The walls of a dry scroll pump need a sliding seal along their tips. Each of the two scrolls has one, so 1,000 a year, plus yearly spares. The groove in the tip is 2 mm wide and 3.25 deep. Its middle line is a chain of seven half circles with radii of 9, 18, 27 and so on up to 63 mm, their centres alternately 4.5 mm either side of the middle. A sponge strip, 2 mm thick when free, lies in the bottom and should be squeezed to 1.4 mm. The opposite floor is hard-anodised aluminium, 0.15 mm from the wall's tip, and moves on a 5 mm radius at 1,450 rpm. No lubricant is allowed. The pump runs warm. The seal must stay put while the scroll is turned over for assembly, yet still rise with the sponge.

It rubs dry at 2π x 0.005 x 1,450/60 = 0.76 m/s, so I take a filled PTFE, which slides without lubricant and wears slowly. The spiral is milled from skived sheet taped to the table. That gives an even section and needs no mould. Tape does not hold on plain PTFE, so the sheet is bought etched on one side and taped down by that side. The etched side goes to the sponge, so the seals for one of the two scrolls are milled as mirror images.

The height is 2 mm: with 1.4 mm of sponge below, it just fills the 3.25 mm groove and the 0.15 mm gap.

The strip is 1.8 mm wide, 0.1 mm free on each side, so the sponge can lift it. That alone would let it fall out when the scroll is turned over. Seven round nibs, one at the middle of each half circle, are 2.04 mm across and grip the groove lightly.

PTFE grows more than aluminium when warm, and this strip is almost 790 mm long. It therefore stops 3 mm short of the groove's outer end.

CAD program (CadQuery, mm):

```python
"""Tip seal."""

import math

import cadquery as cq

PRESS = 0.04
WRAP_PITCH = 18
WRAP_HALVES = 7
TIP_SEAL = 2


def spiral(k, part, out=0):
    """Point on the orbiting wrap, at a part of half circle k and out from its middle line.

    The middle line is the involute of a line, which is a chain of half circles."""
    radius = (k + 1) * WRAP_PITCH / 2 + out
    angle = math.radians(180 * (k % 2 + part))
    return (
        (-1) ** (k + 1) * WRAP_PITCH / 4 + radius * math.cos(angle),
        radius * math.sin(angle),
    )


def spiral_band(width, halves=WRAP_HALVES):
    """Closed outline of a band along the spiral, with round ends."""
    parts = [(k, min(1, halves - k)) for k in range(int(halves + 0.99))]
    side = width / 2
    band = cq.Workplane("XY").moveTo(*spiral(0, 0, side))
    for k, part in parts:
        band = band.threePointArc(spiral(k, part / 2, side), spiral(k, part, side))
    band = band.tangentArcPoint(spiral(*parts[-1], -side), relative=False)
    for k, part in reversed(parts):
        band = band.threePointArc(spiral(k, part / 2, -side), spiral(k, 0, -side))
    return band.tangentArcPoint(spiral(0, 0, side), relative=False).close()


SEAL_HALVES = WRAP_HALVES - 0.015  # a seal ends 3 short of its groove, to grow when warm

bumps = (
    cq.Workplane("XY")
    .pushPoints([spiral(k, 0.5) for k in range(WRAP_HALVES)])
    .circle((TIP_SEAL + PRESS) / 2)
    .extrude(TIP_SEAL)
)

seal = spiral_band(TIP_SEAL - 0.2, SEAL_HALVES).extrude(TIP_SEAL).union(bumps)

result = seal
```
